Dishes and flat culture flasks must stand still in an incubator while others are shaken below them. They need a surface that users can slide out, 600 a year.

- Load: 5 kg of ware, the smallest a flat flask of 50 x 75 mm. The surface stays flat within 2 mm.
- Supports: two 6 mm rods running front to back, with their centres 648 mm apart and their inner sides 642 mm apart. Their ends step out to 668 mm between centres and lie 17 mm behind the chamber's mouth.
- Room: 674 mm between the rack's posts; 444 mm from the mouth to the rear wall, which it must not strike.
- Two stiffening channels of 1.21 mm sheet, 22 mm wide, 11 mm high and 636 mm long, are welded underneath from side to side, 68 mm before and behind the middle.
- Warm, humid air moves only by convection and must get through.
- 70% ethanol; 120 °C dry heat for 4 hours.

I make the surface as large as the rack lets through: 672 x 426 mm, with 1 mm to spare at each side. It is 304 sheet, 1.21 mm thick, laser cut, bent and polished.

Front and rear edges turn down by 10 mm to stiffen the sheet across its width. The rear one stops 18 mm short of each side, so it passes between the support rods when the shelf is drawn out. The front one runs the full width. If the shelf is pushed too far, this edge meets the rods' ends after about 6 mm, before the rear reaches the wall.

Air rises through 228 holes of 10 mm, small enough for the smallest flask to stand over. Their 34 mm pitch leaves strips of 24 mm between the rows, and the 22 mm channels are welded to two of these without covering a hole.

With the channels on, the section's second moment of area is about 2900 mm⁴. Over the 648 mm between the rods, 5 kg spread evenly makes it sag by 5 x 49 x 648³ / (384 x 193000 x 2900) = 0.3 mm, or by 0.5 mm if all of it stands in a line halfway between the rods. That is within the 2 mm, but still to be tested.

The part in CadQuery (millimetres):

```python
"""Shelf."""

import cadquery as cq

T18 = 1.21
SHELF_W = 672
SHELF_D = 426
SHELF_EDGE = 10
SHELF_NOTCH = 18  # the rear edge passes between the support rods, so the shelf slides out
SHELF_PITCH = 34
BELOW = cq.Workplane("XY", origin=(0, 0, -SHELF_EDGE))

inside = (
    BELOW.box(SHELF_W, SHELF_D - 2 * T18, SHELF_EDGE - T18, centered=(True, True, False))
    .edges("|X and >Z")
    .fillet(T18)
)

shelf = (
    BELOW.box(SHELF_W, SHELF_D, SHELF_EDGE, centered=(True, True, False))
    .edges("|X and >Z")
    .fillet(2 * T18)
    .cut(inside)
    .faces(">Z")
    .workplane(origin=(0, SHELF_D / 2, 0))
    .pushPoints([(-SHELF_W / 2, 0), (SHELF_W / 2, 0)])
    .rect(2 * SHELF_NOTCH, 6 * T18)
    .cutBlind(-SHELF_EDGE)
    .faces(">Z")
    .workplane(origin=(0, 0, 0))
    .rarray(SHELF_PITCH, SHELF_PITCH, 19, 12)
    .circle(5)
    .cutBlind(-T18)
)

result = shelf
```
